This body of a servo motor centres a steel stator ring, 76 mm across, and takes 11.1 Nm and about 120 W of heat from it, the joint reaching perhaps 120 °C. Measured from the front face and the shaft axis, with x to the left seen from the front and y up, the ring lies 25.1 to 101.3 mm back, clocked by a 3 mm pin from below at 29.1 mm; the front casting has an 80 mm spigot, 6 mm long, M3 screws at (23.3, 40), (−40, 23.3), (−23.3, −40), (40, −23.3) and a 3 mm dowel at (−24.8, 40), while the rear casting, 126.6 mm back, has a 75 mm spigot, M4 screws at (±40, 23.3), (±23.3, −40) and a dowel at (31, 27). M6 screws with 10 mm heads pass outside on a 100 mm circle at 45°, resin round the winding must not turn, and 12,000 are needed a year.

The outside can keep one section over its whole length, so it is extruded in 6063-T6, which conducts heat well, then sawn, bored and tapped.

The bore steps down toward the rear: 80 mm for the front spigot, 75.9 for the stator, 75 for the rear spigot. All three can be cut from the front and stay coaxial, and the last step is the stator's stop. The stator fit is 0.1 mm tight. Aluminium outgrows steel enough to lose that about 114 K above room temperature, so the joint also needs adhesive.

The walls are 5.75 mm thick over the stator at the flats. Ribs 9.6 mm wide give the screws their metal, with threads 13 mm deep because the alloy is soft. The corners are cut away diagonally and clear the bolt heads by about 0.45 mm. Four shallow notches in the front of the bore fill with resin and key it.

CAD program (build123d, mm):

```python
"""Stator housing, its z along the shaft from its front face toward the rear, its y up.

HOUSING_END, STACK_AT, STACK_END, STATOR_KEY_AT and SCALLOP_END are measured from the motor's mounting face, FLANGE_T ahead of that front face.
"""

from functools import cache
from math import radians, tan
from build123d import *

PITCH = {2.5: 0.45, 3: 0.5, 4: 0.7, 5: 0.8}
DRILL_POINT = 140
LEAD_IN = 0.5
ON_BASE = (Align.CENTER, Align.CENTER, Align.MIN)
FLANGE_T = 9.9
DOWEL_D = 3
DOWEL_DEPTH = 4
DOWEL_SEAT_D = 2.98
HOUSING_END, HOUSING_HALF = 136.5, 43.7
HOUSING_L = HOUSING_END - FLANGE_T
RIB_IN, RIB_OUT, HOLLOW = 19, 28.6, 34.4  # the hollow clears the head of an M6 cap screw
FLAT_HALF, FLUTE_AT, FLUTE_DEPTH = 10.8, 16.3, 2.1
TIE_OUT, TIE_ALONG = 40, 23.3
FRONT_TIES = [(TIE_ALONG, TIE_OUT), (-TIE_OUT, TIE_ALONG), (-TIE_ALONG, -TIE_OUT), (TIE_OUT, -TIE_ALONG)]
REAR_TIES = [(TIE_OUT, TIE_ALONG), (-TIE_OUT, TIE_ALONG), (-TIE_ALONG, -TIE_OUT), (TIE_ALONG, -TIE_OUT)]
FRONT_DOWEL, REAR_DOWEL = (-24.8, TIE_OUT), (31, 27)
FRONT_SCREW, REAR_SCREW, TIE_THREAD = (3, 16), (4, 14), 13
FRONT_REGISTER = 80
REAR_REGISTER = 75
REGISTER_L = 7
SHRINK_FIT = 0.1
STATOR_KEY_AT = 39
SCALLOP_R, SCALLOP_D, SCALLOP_END = 36.3, 6, 32  # four notches in the bore, where lugs of the potting key the stator
STACK_AT = 35
STACK_L = 76.2
STACK_END = STACK_AT + STACK_L
STATOR_D = 76
RELIEF_W, RELIEF_DEPTH = 1.5, 0.2


def both_sides(half):
    """The corners of the right half, and their mirror images."""
    return [*half, *((-x, *rest) for x, *rest in reversed(half))]


def outline(corners, plane=Plane.XY):
    """A sketch through corners (x, y) or (x, y, radius)."""
    area = sum(a[0] * b[1] - b[0] * a[1] for a, b in zip(corners, [*corners[1:], corners[0]]))
    with BuildSketch(plane) as sketch:
        Polygon(*(c[:2] for c in (corners if area > 0 else corners[::-1])), align=None)
        for radius in {c[2] for c in corners if c[2:]}:
            spots = [Vector(c[:2]) for c in corners if c[2:] == (radius,)]
            fillet([v for v in sketch.vertices() if any((Vector(v) - spot).length < 1e-4 for spot in spots)], radius)
    return sketch.sketch


def half_section(corners):
    """A sketch of (radius, z) to revolve about z."""
    return outline(corners, Plane.XZ)


def drill_tip(d):
    return d / 2 / tan(radians(DRILL_POINT / 2))


def drill_depth(d, thread):
    """Full diameter under a blind thread."""
    return thread + 2 * PITCH[d]


@cache
def tapped_hole(d, thread):
    """A blind thread from z = 0 down, with its core hole."""
    core, depth = d - PITCH[d], drill_depth(d, thread)
    with BuildPart() as hole:
        revolve(half_section([(0, 0), (d / 2, 0), (d / 2, -thread), (core / 2, -thread), (core / 2, -depth), (0, -depth - drill_tip(core))]), Axis.Z)
    return hole.part


@cache
def dowel_seat():
    """Reamed in a deeper pilot hole."""
    r, pilot = DOWEL_SEAT_D / 2, DOWEL_D / 2 - 0.1
    with BuildPart() as hole:
        revolve(half_section([(0, 0), (r, 0), (r, -DOWEL_DEPTH - 0.3), (pilot, -DOWEL_DEPTH - 0.3), (pilot, -DOWEL_DEPTH - 1), (0, -DOWEL_DEPTH - 1 - drill_tip(2 * pilot))]), Axis.Z)
    return hole.part


def housing_corners():
    """The extruded section: a flat top, hollow corners for the mounting bolts, and two fluted ribs on each other side."""
    rib = [(HOUSING_HALF, FLAT_HALF, 3), (HOUSING_HALF - FLUTE_DEPTH, FLUTE_AT, 1), (HOUSING_HALF, RIB_IN, 1), (HOUSING_HALF, RIB_OUT, 1), (HOLLOW, RIB_OUT, 4)]
    below = [*((y, -x, r) for x, y, r in rib), *((x, -y, r) for x, y, r in reversed(rib))]  # the underside's flutes
    return both_sides([*below, *rib, (RIB_OUT, HOLLOW, 4), (RIB_OUT, HOUSING_HALF, 2)])


def housing_bore():
    """Half section of the bore, from the front: register, stator seat, shoulder, rear register."""
    front, seat, rear, shoulder = FRONT_REGISTER / 2, (STATOR_D - SHRINK_FIT) / 2, REAR_REGISTER / 2, STACK_END - FLANGE_T
    return [(front + LEAD_IN, 0), (front, 2 * LEAD_IN), (front, REGISTER_L), (seat + LEAD_IN, REGISTER_L), (seat, REGISTER_L + 2 * LEAD_IN), (seat, shoulder),
            (rear, shoulder), (rear, HOUSING_L - 2 * LEAD_IN), (rear + LEAD_IN, HOUSING_L)]


def housing_relief():
    """(radius, start, end) of the groove that lets the stator's edge reach its shoulder."""
    return STATOR_D / 2 + RELIEF_DEPTH, STACK_END - FLANGE_T - RELIEF_W, STACK_END - FLANGE_T


root, start, end = housing_relief()
with BuildPart() as housing:
    extrude(outline(housing_corners()), HOUSING_L)
    revolve(half_section([(0, 0), *housing_bore(), (0, HOUSING_L)]), Axis.Z, mode=Mode.SUBTRACT)
    revolve(half_section([(0, start), (root, start), (root, end), (0, end)]), Axis.Z, mode=Mode.SUBTRACT)
    with PolarLocations(SCALLOP_R, 4, 45):
        Cylinder(SCALLOP_D / 2, SCALLOP_END - FLANGE_T, align=ON_BASE, mode=Mode.SUBTRACT)
    with Locations(*(Location((x, y, 0), (180, 0, 0)) for x, y in FRONT_TIES)):
        add(tapped_hole(FRONT_SCREW[0], TIE_THREAD), mode=Mode.SUBTRACT)
    with Locations(*((x, y, HOUSING_L) for x, y in REAR_TIES)):
        add(tapped_hole(REAR_SCREW[0], TIE_THREAD), mode=Mode.SUBTRACT)
    with Locations(Location((*FRONT_DOWEL, 0), (180, 0, 0)), (*REAR_DOWEL, HOUSING_L)):
        add(dowel_seat(), mode=Mode.SUBTRACT)
    with BuildSketch(Plane.XZ):
        with Locations((0, STATOR_KEY_AT - FLANGE_T)):
            Circle(DOWEL_SEAT_D / 2)
    extrude(amount=HOUSING_HALF, mode=Mode.SUBTRACT)

result = housing.part
```
